Inside the tank of a misting fan, this tube carries the wick and the spring that pushes it up. It hangs from a socket under the tank's lid, whose underside is the datum. The socket's bore is 9.62 mm at its mouth, 13.3 mm down, and narrows upward by 0.6° per side; a 0.2 mm bead sits 11.6 mm down, and a 2.2 mm slot faces front. The wick is 6.5 mm thick with a flat 1 mm ahead of its axis, ends 46.6 mm down, and must go in one way round only. Under it a spring, 4.2 mm outside and of 0.25 mm wire, works at 3.6 mm length and 0.55 N, 1.1 mm behind the wick's axis. The tank's floor is 52 mm down; a cell tube passes 5.3 mm behind the axis. It must let in 45 ml/h, pull out for a new wick, and is wanted 200,000 times a year.

Polypropylene suits a piece that is always wet and is pushed in and out of a springy socket.

The sleeve is 10.4 mm across, which just passes the cell tube, and ends 0.8 mm above the tank's floor. Its 9.7 mm plug is 0.08 mm too large for the socket and has a groove for the bead.

Two things keep the wick's flat to the front. A 1.5 mm key sits in the socket's slot, and two ribs in the bore stand 0.3 mm off the flat at the wick's end and 0.5 mm at their tops, so the wick goes in one way only.

The bore is 8 mm at the top and narrows to 7 mm, so the wick slides freely and the long core draws. At the foot a 3.78 mm peg grips the spring's end coil, which is 3.7 mm inside, so the spring stays when the wick is changed.

Water enters by two slots, 2 mm wide and 10 mm high, which start at the foot and reach past the wick's end.

CAD program (OpenSCAD, mm):

```openscad
// Wick tube. Sleeve that holds the wick and its spring, and plugs into the socket under the tank's lid.
//
// Heights count from a level 14 mm above the lid's underside; z is the wick's axis and the front is -y.

$fn = 96;
eps = 0.01;

LONG_DRAFT = 0.6;
WICK_FLAT = 1;
WICK_PLAY = 0.25;
SOCKET_D = 11.8;
SOCKET_H = -27.3;
PLUG_D = 9.7;
BEAD = 0.2;
BEAD_H = -25.6;
SLEEVE_D = 10.4;
SLEEVE_BORE = 8;
SLEEVE_TOP = -14.3;
SLEEVE_END = -65.2;
SLEEVE_FLOOR = 1;
FIN_W = 1.5;
FIN_H = [-28.5, -22];
INLET_W = 2;
INLET_L = 10;
// two ribs in the wick tube for the wick's flat
GUIDE_X = 1.5;
GUIDE_W = 1.3;
GUIDE_L = 26;
SPRING_D = 4.2;
SPRING_WIRE = 0.25;
PEG_GRIP = 0.08;

SPRING_Y = SPRING_D / 2 - WICK_FLAT;
SPRING_H = SLEEVE_END + SLEEVE_FLOOR;

lean = tan(LONG_DRAFT);
top = SLEEVE_TOP;

// A section of [radius, z] points revolved about z.
module turned(points) {
    rotate_extrude() polygon(points);
}

// A block that narrows upwards by the draft; size holds at z = 0, and it reaches eps below.
module drafted(size, h) {
    foot = [for (s = size) s + 2 * eps * lean];
    head = [for (s = size) s - 2 * h * lean];
    translate([0, 0, -eps])
        linear_extrude(height = h + eps, scale = [head[0] / foot[0], head[1] / foot[1]])
            square(foot, center = true);
}

// A ramped ring that stands in from radius r
module bead(r, half = 0.3) {
    turned([
        [r + 0.1, BEAD_H - half - 0.5],
        [r + 0.1, BEAD_H + half + 0.5],
        [r - BEAD, BEAD_H + half],
        [r - BEAD, BEAD_H - half]
    ]);
}

// The bore, less the ribs that let the wick in one way only and the peg that grips the spring's end coil
module wick_tube_bore() {
    peg = (SPRING_D + PEG_GRIP) / 2 - SPRING_WIRE;
    floor_r = SLEEVE_BORE / 2 - (SLEEVE_TOP - SPRING_H) * lean;
    guide_y = -WICK_FLAT - WICK_PLAY - SLEEVE_BORE / 4;

    difference() {
        turned([
            [0, SPRING_H],
            [floor_r, SPRING_H],
            [SLEEVE_BORE / 2, SLEEVE_TOP],
            [SLEEVE_BORE / 2, SLEEVE_TOP + eps],
            [0, SLEEVE_TOP + eps]
        ]);
        for (x = [-GUIDE_X, GUIDE_X])
            translate([x, guide_y, SPRING_H])
                drafted([GUIDE_W, SLEEVE_BORE / 2], GUIDE_L);
        translate([0, SPRING_Y, SPRING_H])
            turned([[0, -eps], [peg, -eps], [peg, 0.5], [peg - 0.4, 1], [0, 1]]);
    }
}

module tube() {
    difference() {
        turned([
            [0, SLEEVE_END],
            [SLEEVE_D / 2 + (SLEEVE_END - SOCKET_H) * lean, SLEEVE_END],
            [SLEEVE_D / 2, SOCKET_H],
            [PLUG_D / 2, SOCKET_H],
            [PLUG_D / 2 + (SOCKET_H - top) * lean, top],
            [0, top]
        ]);
        bead(PLUG_D / 2);
    }
}

// key that sits in the socket's slot and keeps the wick's flat to the front
module fin() {
    translate([-FIN_W / 2, -SOCKET_D / 2, FIN_H[0]])
        cube([FIN_W, 1.6, FIN_H[1] - FIN_H[0]]);
}

// water inlets
module inlets() {
    inlet_x = (SLEEVE_D - 1.6) / 2;
    for (x = [-inlet_x, inlet_x])
        translate([x, 0, SLEEVE_END])
            drafted([3, INLET_W], INLET_L);
}

difference() {
    union() {
        tube();
        fin();
    }
    wick_tube_bore();
    inlets();
}
```
